This pinion goes on the motor shaft of a small servo and turns at about 28,300 rpm unloaded. Heights are in mm from the shaft's shoulder.

The shaft end is Ø1.2, ground to h5, with one flat 0.15 deep, and is 1.4 long above a Ø1.5 shoulder. The shaft is thin, so the pinion must go on without cracking and stay on without a screw. It drives a 32-tooth wheel of module 0.3, shift −0.5, on an axis 6.0 away, which spans 0.3 to 1.3. Everything sits in a Ø4 chamber with its roof at 1.7.

Torque is 13 mN m at stall, for 8 s at most. It runs in grease. A backlash of 0.05 is fine here. We make 3,000 servos a year, one pinion in each.

Centres of 6.0 mm and a 32-tooth wheel leave 8 teeth. At full height, with the +0.5 shift that the wheel asks for, they would run to a point, so the tips are turned down to Ø3.16. The pinion is 1.4 mm long, as long as the shaft end, and covers the wheel's whole face.

Between the bore and the tooth roots there is only (1.95 − 1.19) / 2 = 0.38 mm of metal. I use 42CrMo4 bar as sold, heat-treated to about 30 HRC, which is tough enough for pressing on. The tooth load is small: 13 mN m / 1.2 mm = 11 N.

The bore is Ø1.19 ±0.004, broached with a flat. On an h5 shaft that makes the fit 0.002 to 0.014 mm tight. The press holds the pinion in place, and the flat carries the torque. The blank is turned, broached, then hobbed.

The part in CadQuery (millimetres):

```python
"""Motor pinion."""

import math
import cadquery as cq

PRESSURE_ANGLE = 20

MODULE = 0.3  # no hob is finer than module 0.3
TEETH = 8
SHIFT = 0.5
TOPPED = 0.14  # how much of the pinion's diameter is turned off, to leave a land of 0.4 modules
BACKLASH = 0.05
MOTOR_PINION_L = 1.4
MOTOR_END_D = 1.2
MOTOR_FLAT = 0.15
MOTOR_PRESS = 0.01


def polar(radius, angle):
    return radius * math.cos(angle), radius * math.sin(angle)


def teeth(m, z, shift, tip, thinning):
    """Involute spur teeth with round roots, the first on +x."""
    alpha = math.radians(PRESSURE_ANGLE)
    pitch, outer = m * z / 2, tip / 2
    base, root = pitch * math.cos(alpha), pitch - m * (1.25 - shift)
    foot = max(base, root + 0.4 * m)
    thickness = m * (math.pi / 2 + 2 * shift * math.tan(alpha)) - thinning

    def half(radius):
        pressure = math.acos(min(1, base / radius))
        return thickness / (2 * pitch) + math.tan(alpha) - alpha - math.tan(pressure) + pressure

    step = 2 * math.pi / z
    middle = (foot + outer) / 2
    outline = cq.Workplane("XY").moveTo(*polar(foot, -half(foot)))
    for k in range(z):
        a = k * step
        outline = (
            outline
            .threePointArc(polar(middle, a - half(middle)), polar(outer, a - half(outer)))
            .threePointArc(polar(outer, a), polar(outer, a + half(outer)))
            .threePointArc(polar(middle, a + half(middle)), polar(foot, a + half(foot)))
            .threePointArc(polar(root, a + step / 2), polar(foot, a + step - half(foot)))
        )
    return outline.close()


def flatted(d, across):
    """A round with one flat (across: from the flat to the far side)."""
    r = d / 2
    x = across - r
    y = math.sqrt(r**2 - x**2)
    return cq.Workplane("XY").moveTo(x, y).threePointArc((-r, 0), (x, -y)).close()


def motor_pinion_bore():
    return flatted(MOTOR_END_D - MOTOR_PRESS, MOTOR_END_D - MOTOR_FLAT - MOTOR_PRESS)


tip_d = MODULE * (TEETH + 2 + 2 * SHIFT) - TOPPED

result = (
    teeth(MODULE, TEETH, SHIFT, tip_d, BACKLASH / 2)
    .extrude(MOTOR_PINION_L)
    .cut(motor_pinion_bore().extrude(MOTOR_PINION_L))
)
```
